Adjustable stop for the edge of a 1.6 mm sheet on the table of a corner notcher. One works on each side of the notch and sets its depth there.

- Datum: the notch's apex. "Along" is measured on the cutting edge, "out" square to it, away from the notch.
- The stop edge stands square to the cutting edge, anywhere from 0 to 150 mm along. It is read where it crosses a scale 56 mm out.
- An M6 bolt runs in a curved slot of the table, from 36 to 224 mm along and 65 to 104 mm out. The guide must slide and swivel on it.
- The bolt stands 13 mm above the table. A 1.6 mm washer, 12 mm across, and a hand knob go on top; the knob needs at least 6 mm of thread.
- A finger guard hangs 4 mm above the table, 11 mm out. The guide must not get under it.
- Load: sheets pushed by hand. Oil and dust.
- 2,000 a year, preferably one shape for both sides.

A flat plate does this job, laser cut from mild steel without a press tool. Turned over, the same plate serves the other side.

It is 4.76 mm thick. That is too thick to slip under the guard's 4 mm gap, and it leaves 13 - 4.76 - 1.6 = 6.6 mm of thread for the knob.

The plate is 200 x 64 mm with one end slanted at 45°. Two slots run lengthwise, 18 and 46 mm from the long edge. Measured along the cutting edge, the bolt comes no closer than 36 mm to the apex, so the first slot alone would stop the edge at 36 - 18 = 18 mm. The second brings it down to 0. The slots lie evenly in the width, so both long edges offer the same two distances.

At 6.6 mm wide, the slots let the M6 bolt slide and the guide swivel, while the 12 mm washer still bears on both sides. The long edges are ground, since the sheet is located by them.

The model, in build123d:

```python
"""Guide. The origin is not the notch's apex but the plate's own corner, where the square end meets the 200 mm edge, at mid-thickness."""

from build123d import *

TRACK_W = 6.6
GUIDE_L, GUIDE_W, GUIDE_T = 200, 64, 4.76
GUIDE = [(0, 0), (GUIDE_L, 0), (GUIDE_L - GUIDE_W, GUIDE_W), (0, GUIDE_W)]
GUIDE_SLOTS = [(16, 140, 18), (16, 116, 46)]  # from, to, off the long edge


def outline(corners, radius=0):
    with BuildSketch() as sketch:
        with BuildLine():
            Polyline(corners, close=True)
        make_face()
        if radius:
            fillet(sketch.vertices(), radius)
    return sketch.sketch


with BuildPart() as guide:
    with BuildSketch():
        add(outline(GUIDE, 2))
        for start, end, y in GUIDE_SLOTS:
            with Locations(((start + end) / 2, y)):
                SlotCenterToCenter(end - start, TRACK_W, mode=Mode.SUBTRACT)
    extrude(amount=GUIDE_T / 2, both=True)

result = guide.part
```
